Background: the hull of a six-rotor drone is a thin spun bowl with an inward rim round its hatch. Midway between each pair of arms, an upright ties the rim to the belly.

Requirements, with heights from the arm axes' plane and radii from the hull's axis:
- Upper end: under the flat rim, whose lower face is 76.9 mm up, at about radius 197 mm.
- Lower end: in the belly's rounded corner, 13.4 mm inside radius, centred on radius 199.3 mm and 48 mm down.
- The shell's true height varies a little; the part must still bear at both ends.
- Room: 28 mm to either side of its middle.
- Load: arms with up to 150 N at the rotor pull the rim and belly apart and together by turns. The upright is there to stiffen the wall, and is counted on only in tension.
- Weight matters more than strength.
- 1,800 pieces a year.

A fixed length would either rattle or push the rim up, so I let the belly's corner do the fitting. The upright leans slightly, with its foot at radius 204 mm. Pushed outward, the foot rides up the corner until the head touches the rim, and both ends are then bonded. The foot's edge is curved to follow the corner.

It is 1.5 mm phenolic laminate, routed flat, about 137 mm tall. Head and foot are 50 mm wide for glue length; between them it narrows to 40 mm. Three windows leave two rails and their rungs, each 4.5 mm wide, so little weight is spent.

Rails this thin bow early in compression. I accept that, because the wall can do without them then, and they still work in tension.

The part in CadQuery (millimetres):

```python
"""Ladder: the upright, drawn flat. Its origin is the middle of the head's upper edge, on the face toward the hull's axis;
y points up along the upright, so the foot's y is negative, and z points outward."""

import math
import cadquery as cq


def cos(degrees):
    return math.cos(math.radians(degrees))


def atan(rise, run):
    return math.degrees(math.atan2(rise, run))


GLUE_LINE = 0.15
THIN_T = 1.5
ROUTED_R = 2
SHELL_WALL = 0.61
BODY_R = 219
BELLY = 62
BELLY_CORNER = 14
RIM = 77.5
LADDER_R, LADDER_FOOT_R, LADDER_W, LADDER_FOOT_W, LADDER_RAIL, LADDER_BAYS = 197, 204, 40, 50, 4.5, 3
LADDER_TOP, LADDER_LEAN = RIM - SHELL_WALL - GLUE_LINE, atan(LADDER_FOOT_R - LADDER_R, RIM + BELLY)


def ladder_foot(across):
    """How far the belly's corner lies below a ladder's head, so far from its middle."""
    flat = math.sqrt((BODY_R - BELLY_CORNER) ** 2 - (BELLY - BELLY_CORNER) ** 2)
    rise = math.sqrt((BELLY_CORNER - SHELL_WALL - GLUE_LINE) ** 2 - (math.hypot(LADDER_FOOT_R + THIN_T, across) - flat) ** 2)
    return (BELLY_CORNER - BELLY - rise - LADDER_TOP) / cos(LADDER_LEAN)


def ladder():
    """Pushed outward, its foot rides up the belly's corner until its head meets the rim, whatever the shell's true height."""
    half, low = LADDER_FOOT_W / 2, ladder_foot(LADDER_FOOT_W / 2)
    bay = (-low - LADDER_RAIL) / LADDER_BAYS
    outline = (
        cq.Workplane("XY")
        .moveTo(-half, low)
        .lineTo(-half, 0)
        .lineTo(half, 0)
        .lineTo(half, low)
        .threePointArc((0, ladder_foot(0)), (-half, low))
        .close()
        .extrude(THIN_T)
        .edges("|Z")
        .fillet(ROUTED_R)
    )
    middle = cq.Workplane("XY", origin=(0, low / 2, 0))
    sides = (
        middle.rarray(LADDER_W + LADDER_FOOT_W, 1, 2, 1)
        .rect(LADDER_FOOT_W, -low - 2 * LADDER_RAIL)
        .extrude(THIN_T)
        .edges("|Z")
        .fillet(LADDER_RAIL)
    )
    bays = (
        middle.rarray(1, bay, 1, LADDER_BAYS)
        .rect(LADDER_W - 2 * LADDER_RAIL, bay - LADDER_RAIL)
        .extrude(THIN_T)
        .edges("|Z")
        .fillet(ROUTED_R)
    )
    return outline.cut(sides).cut(bays)


result = ladder()
```
